An oil-mist filter for compressed air hangs in a bowl under this housing: air enters from the left, goes down into the element's centre, comes out through its sides and rises around it to a G1/2 outlet on the right. The port faces lie 35 mm either side of the upright axis, and the left one seals on a ring of Ø21.2 to Ø26.8, held by 30° jaws and carried by a 2.8 mm thick tongue that reaches 2.5 mm under its flange, 18 mm below the port axis. Below that axis the element's Ø25.8 spigot reaches up to 19.7 mm, and the bowl has a Ø57.3 neck and six lugs, each 14.8 mm wide, over Ø65.3, whose 45° undersides pass 37.5 mm down at 30.4 mm radius and pull with 3.9 kN at 1.5 MPa proof pressure. A lock button on the bowl's front, 17.4 mm wide and with its top 40 mm below the port axis, keeps the bowl from turning: its 14.6 mm wide tongue reaches 2.2 mm higher, into the gap between two of the housing's ledges; 60,000 a year, −5 to 60 °C.

Two air paths must cross in one housing without meeting. The inlet port continues as a Ø16 passage into a centre bore, which leads down to the element's spigot. The outlet port ends short of that bore, with about 6 mm of metal between them, and a slot 5.4 mm wide and 19 mm long brings clean air up to it from outside the spigot.

All these hollows can be drawn downward or sideways, which suits a die casting in A380. Milling from left, right and below then adds the port faces and threads, the bowl's seat, its 45° ledge and the spigot's socket.

The centre bore ends 14.5 mm above the port axis, under a 3.5 mm roof. At proof pressure that roof sees about 0.75 × 1.5 × 10.4² / 3.5² = 10 MPa.

Pockets in the top follow the round port tubes and leave 2.7 mm around the threads. Without them the square duct would have thick corners that cool last and turn porous.

The part in CadQuery (millimetres):

```python
"""Separator body."""

from math import cos, radians, sin, sqrt, tan
import cadquery as cq

MODULE_W = 70
FACE_X = MODULE_W / 2
PORT_D = 20.955
PORT_THREAD = 14.5
PORT_DRILL, PORT_DEPTH = 19, 18
M24_DRILL = 22.5
FLANGE_HALF, FLANGE_T, DUCT_HALF, BEVEL = 18, 3, 13.5, 30  # joining flanges
STOCK = 0.4  # cast on for machining
BLOCK_W, SKIRT_DEPTH, CORNER_R, BARREL_R = 64, 70, 4, 21.4
BODY_BOTTOM = -41
PAD_TOP = -21
WAIST = 12.5
LUGS, GAP_W, LUG_TOP, OVERTRAVEL = 6, 15.6, -31, 0.5  # bayonet
TWIST = 180 / LUGS
MOUTH_R, GROOVE_R, LEDGE_Z = 30.4, 32.9, -37.5  # its groove, over a 45 deg ledge
GROOVE_Z, GROOVE_TOP = LEDGE_Z + GROOVE_R - MOUTH_R, LUG_TOP + OVERTRAVEL
SEAL_R, SEAL_TOP, VAULT_Z = 28.8, -23, -15.4  # bowl seat and the roof over it
BOSS_R, SOCKET_R, SOCKET_Z, SOCKET_TOP = 15.3, 13, -25, -19  # takes the element's spigot
SHAFT_X, TROUGH_X = 18.2, 26  # air shaft and the separator's top pockets
BUTTON_W = 17.4
BUTTON_TOP = -40


def lean(height, degrees=1):
    return abs(height) * tan(radians(degrees))


def level(z):
    return cq.Workplane("XY", origin=(0, 0, z))


def both_sides(points):
    return points + [(-x, *rest) for x, *rest in reversed(points) if x]


def outline(points):
    """A closed outline; a third number rounds that corner."""
    corners = [p[:2] for p in points]
    sketch = cq.Sketch().polygon(corners + corners[:1])
    for x, y, radius in (p for p in points if len(p) == 3):
        sketch = sketch.vertices(cq.selectors.NearestToPointSelector((x, y, 0))).fillet(radius).reset()
    return sketch


def turned(points, at=cq.Location()):
    """Revolves (radius, height) points about the Z axis of a place."""
    solid = cq.Workplane("XZ").placeSketch(outline(points)).revolve(360, (0, 0, 0), (0, 1, 0))
    return cq.Workplane(obj=solid.val().moved(at))


def rod(radius, z0, z1, at=cq.Location(), draft=0):
    """A round boss or bore that narrows from z0 to z1 by its draft."""
    return turned([(0, z0), (radius, z0), (radius - lean(z1 - z0, draft), z1), (0, z1)], at)


def ring(inner, outer, z0, z1):
    return turned([(inner, z0), (outer, z0), (outer, z1), (inner, z1)])


RIGHT = cq.Location((0, 0, 0), (0, 1, 0), 90)
LEFT = cq.Location((0, 0, 0), (0, 1, 0), -90)


def bevel_x(y):
    """How far behind the port face a flange's bevel lies, at y from the axis."""
    return FLANGE_T + (FLANGE_HALF - y) * tan(radians(BEVEL))


def body_blank():
    """Skirt, duct and joining flanges."""
    skirt = level(BODY_BOTTOM).rect(BLOCK_W, SKIRT_DEPTH).extrude(-BODY_BOTTOM).edges("|Z").fillet(CORNER_R)
    roof = outline(both_sides([(0, lean(SKIRT_DEPTH / 2) - WAIST), (SKIRT_DEPTH / 2, -WAIST, 1), (SKIRT_DEPTH / 2, BODY_BOTTOM)]))
    skirt = skirt.intersect(cq.Workplane("YZ").placeSketch(roof).extrude(FACE_X, both=True))
    duct = (
        level(BODY_BOTTOM)
        .rect(MODULE_W, 2 * DUCT_HALF)
        .extrude(PAD_TOP - BODY_BOTTOM)
        .edges("|Z")
        .fillet(CORNER_R)
    )
    flange = [(FACE_X - bevel_x(DUCT_HALF), DUCT_HALF), (FACE_X - FLANGE_T, FLANGE_HALF), (FACE_X + STOCK, FLANGE_HALF)]
    flanges = (
        cq.Workplane("XY")
        .placeSketch(outline(both_sides(flange + [(x, -y) for x, y in reversed(flange)])))
        .extrude(FLANGE_HALF, both=True)
    )
    mark = cq.Workplane("XZ", origin=(0, -SKIRT_DEPTH / 2, BUTTON_TOP + 2)).rect(1, 5).extrude(-0.3)
    return skirt.union(duct).union(flanges).cut(mark)  # index mark over the lock button


def saddles(z, reach, inner=BOSS_R):
    """Pockets that follow the port tubes from above or below and keep the duct's walls even"""
    plan = (
        cq.Sketch()
        .push([(-MODULE_W / 4, 0)])
        .rect(MODULE_W / 2, 2 * DUCT_HALF - 4.6)
        .reset()
        .circle(reach, mode="i")
        .circle(inner, mode="s")
        .vertices()
        .fillet(1.5)
    )
    towards_axis = cq.Plane(origin=(0, 0, z), xDir=(1, 0, 0), normal=(0, 0, -z))
    pockets = cq.Workplane(towards_axis).placeSketch(plan).extrude(abs(z) - 9, taper=2).mirror("YZ", union=True)
    return pockets.cut(rod(PORT_D / 2 + 2.7, -FACE_X, FACE_X, RIGHT))


def crescents(top):
    """Two curved slots around the centre boss, 80 degrees long"""
    r, w = BOSS_R + 2.05, 4.3 / 2
    c, s = cos(radians(50)), sin(radians(50))
    return (
        level(VAULT_Z)
        .moveTo((r + w) * c, (r + w) * s)
        .threePointArc((0, r + w), (-(r + w) * c, (r + w) * s))
        .threePointArc((-r * c - w * s, r * s - w * c), (-(r - w) * c, (r - w) * s))
        .threePointArc((0, r - w), ((r - w) * c, (r - w) * s))
        .threePointArc((r * c + w * s, r * s - w * c), ((r + w) * c, (r + w) * s))
        .close()
        .extrude(top - VAULT_Z, taper=1)
        .mirror("XZ", union=True)
    )


def bowl_core(shaft_x, centre_top, crescent_top):
    """The hollow under a body: bowl seat, centre bore, bayonet gaps, air shaft and lightening pockets"""
    seal, socket, centre = SEAL_R - 0.3, SOCKET_R - 0.3, M24_DRILL / 2 - 0.2
    core = turned([(0, BODY_BOTTOM), (MOUTH_R, BODY_BOTTOM), (MOUTH_R - 0.2, GROOVE_TOP), (seal + 0.8, GROOVE_TOP),
                   (seal, GROOVE_TOP + 3), (seal - 0.1, SEAL_TOP), (28.2, SEAL_TOP), (28, VAULT_Z, 0.8), (BOSS_R - 0.2, VAULT_Z),
                   (BOSS_R - 0.4, SOCKET_Z), (socket + 0.8, SOCKET_Z), (socket, SOCKET_Z + 3), (socket - 0.1, SOCKET_TOP),
                   (centre, SOCKET_TOP), (centre - lean(centre_top - SOCKET_TOP, 1.2), centre_top), (0, centre_top)])

    gap_r, gap_y = GROOVE_R + 0.3, (GAP_W + 0.4) / 2
    gap_x = sqrt(gap_r**2 - gap_y**2)
    gap = (
        level(BODY_BOTTOM)
        .moveTo(GROOVE_R - 6, -gap_y)
        .lineTo(gap_x, -gap_y)
        .threePointArc((gap_r, 0), (gap_x, gap_y))
        .lineTo(GROOVE_R - 6, gap_y)
        .close()
        .extrude(GROOVE_TOP - BODY_BOTTOM, taper=1.2)
    )
    for i in range(LUGS):
        core = core.union(gap.rotate((0, 0, 0), (0, 0, 1), TWIST + i * 360 / LUGS))

    notch = (
        level(BODY_BOTTOM)
        .center(0, -GROOVE_R)
        .rect(BUTTON_W + 1.2, 10)
        .extrude(BUTTON_TOP - BODY_BOTTOM, taper=3)
    )
    core = core.union(notch)  # notch for the lock button

    # the corner pockets widen downwards from the vault's level
    spread = lean(VAULT_Z - BODY_BOTTOM)
    corners = (
        cq.Sketch()
        .rect(BLOCK_W - 5.2 + 2 * spread, SKIRT_DEPTH - 5.2 + 2 * spread)
        .circle(GROOVE_R + 3 - spread, mode="s")
        .vertices()
        .fillet(0.8 + spread)
    )
    core = core.union(level(BODY_BOTTOM).placeSketch(corners).extrude(VAULT_Z - BODY_BOTTOM, taper=1))

    shaft = cq.Sketch().rect(5.4, 19).vertices().fillet(2)
    core = core.union(
        cq.Workplane("XY", origin=(shaft_x, 0, VAULT_Z)).placeSketch(shaft).extrude(-2 - VAULT_Z, taper=1.5)
    )
    return core.union(crescents(crescent_top)).union(saddles(VAULT_Z, 27))


def port_core(side):
    """A port as cast, and four lightening holes in its flange"""
    core = rod(PORT_DRILL / 2 - 0.25, FACE_X + STOCK, FACE_X - PORT_DEPTH + STOCK, side, draft=1.5)
    for y in (-9.2, 9.2):
        for z, depth in ((13.7, 8), (-13.7, 6)):
            core = core.union(rod(2.3, FACE_X + STOCK, FACE_X - depth, cq.Location((0, y, z)) * side, draft=2))
    return core


def machine_body(body):
    """The machined cuts: port faces, ports, bayonet groove, bowl seat and element socket."""
    for side in (LEFT, RIGHT):
        body = (
            body.cut(rod(2 * FLANGE_HALF, FACE_X, FACE_X + 1, side))
            .cut(rod(PORT_DRILL / 2, FACE_X, FACE_X - PORT_DEPTH, side))
            .cut(rod(PORT_D / 2, FACE_X, FACE_X - PORT_THREAD, side))
        )
    groove = turned([(0, LEDGE_Z - 1), (MOUTH_R - 1, LEDGE_Z - 1), (GROOVE_R, GROOVE_Z), (GROOVE_R, GROOVE_TOP), (0, GROOVE_TOP)])
    return (
        body.cut(groove)
        .cut(ring(BOSS_R, SEAL_R, LEDGE_Z, SEAL_TOP))
        .cut(rod(SOCKET_R, SOCKET_Z, SOCKET_TOP))
    )


SEPARATOR_CORE = (SHAFT_X, 14.5, 4.5)


def inlet_core():
    """The separator's passage from its inlet to the element's centre"""
    return port_core(LEFT).union(rod(8, SHAFT_X, 6, LEFT, draft=1.5))


def separator_casting():
    barrel = turned([(0, -WAIST - 1), (BARREL_R, -WAIST - 1), (BARREL_R - 0.3, WAIST + 0.5, 2), (0, WAIST + 1.5)])
    flange_corners = (
        cq.Workplane("YZ")
        .pushPoints([(-FLANGE_HALF, FLANGE_HALF), (FLANGE_HALF, FLANGE_HALF)])
        .polygon(4, 2 * (FLANGE_HALF - DUCT_HALF))
        .extrude(MODULE_W, both=True)
    )
    return (
        body_blank()
        .union(barrel)
        .cut(flange_corners)
        .cut(bowl_core(*SEPARATOR_CORE))
        .cut(saddles(FLANGE_HALF, TROUGH_X))
        .cut(inlet_core())
        .cut(port_core(RIGHT))
    )


result = machine_body(separator_casting())
```
